Two AA cells lie side by side in a toy, pointing opposite ways. This part joins them in series at one end of the bay. Datum: x from the middle between the cells, y from the part's back towards the cells, z up from the floor, in mm.

- Cell axes at x ±10.4, z 13.8. One cell shows its plus. The other shows its minus, behind a coil spring of 5 outside and 4 inside diameter that is soldered to this part.
- Each cell presses with 5 to 7.5 N. Current up to 1.6 A.
- Seat: a slot open from below at z 8.5, closed at z 21.1, x ±15.4 and y 0 to 0.34 at its narrow top. Lips cover its outer 1 mm. An opening 3.6 wide at x 11.5 leads up through its roof.
- It is soldered into a circuit board (z 28.8 to 30) through a slot 3.4 × 0.8 at x 11.5, y 0.15.
- Yearly need: 100,000.

Since a coil spring does the pressing and the bay's wall backs the part, the contact itself can be rigid. That allows plain mild steel strip, 0.3 mm thick, stamped and nickel plated so that it solders and resists rust. Steel conducts well enough: 21 mm of a strip 12.3 mm wide has under 1 mΩ, so 1.6 A loses about 1 mV.

The plate slides up into its slot. The slot measures 30.8 mm at its narrow top, and a plate of that width has no play there and can wedge before it is home. So the plate is 30.6 mm wide, which leaves 0.1 mm on each side. A button 0.8 mm high is embossed on each cell's axis. On one side it meets the cell's plus. On the other its 3.8 mm foot centres the spring, which is 4 mm inside. Using the same button twice keeps the tool simple.

A tag 3 mm wide rises from the plate's top edge through the board and stands 1.5 mm above it for the solder.

CAD program (OpenSCAD, mm):

```openscad
// Bridge contact.

$fn = 96;

CELL_X = 10.4;
CELL_Z = 13.8;
BAY_Z = 21.1;
STRIP_T = 0.3;
CONTACT_W = 10;
CONTACT_Z = 8.8;
TAG_W = 3;
TAG_Z = 31.5;
BRIDGE_TAG_X = -11.5;
BUTTON_D = 2.2;  // it meets a cell's plus, or centres the spring at its minus
BUTTON_H = 0.8;
SLOT_PLAY = 0.1;  // on each side of the plate, at the slot's narrow top
eps = 0.01;

BRIDGE_CONTACT = [CELL_X + CONTACT_W / 2 - SLOT_PLAY, [-CELL_X, CELL_X], -BRIDGE_TAG_X];

module rounded_rect(size, r) {
    offset(r = r) offset(delta = -r) square(size);
}

module contact_outline(half, tag) {
    // the tag's corners, then the strip's
    offset(r = -0.3) offset(delta = 0.3) {
        translate([tag - TAG_W / 2, BAY_Z - TAG_W])
            rounded_rect([TAG_W, TAG_Z - BAY_Z + TAG_W], 0.3);
        translate([-half, CONTACT_Z])
            rounded_rect([2 * half, BAY_Z - CONTACT_Z], 0.5);
    }
}

// A cone along +y, its flank carried on below y = 0 by eps.
module button() {
    r = BUTTON_D / 2;
    rotate([-90, 0, 0])
        translate([0, 0, -eps])
            cylinder(h = BUTTON_H + eps, r1 = r + BUTTON_H + eps, r2 = r);
}

// A plate in x and z, its back on y = 0, with a button embossed for each cell.
module contact(half, button_xs, tag) {
    difference() {
        union() {
            translate([0, STRIP_T, 0])
                rotate([90, 0, 0])
                    linear_extrude(STRIP_T)
                        contact_outline(half, tag);
            for (x = button_xs)
                translate([x, STRIP_T, CELL_Z]) button();
        }
        for (x = button_xs)
            translate([x, 0, CELL_Z]) button();
    }
}

contact(BRIDGE_CONTACT[0], BRIDGE_CONTACT[1], BRIDGE_CONTACT[2]);
```
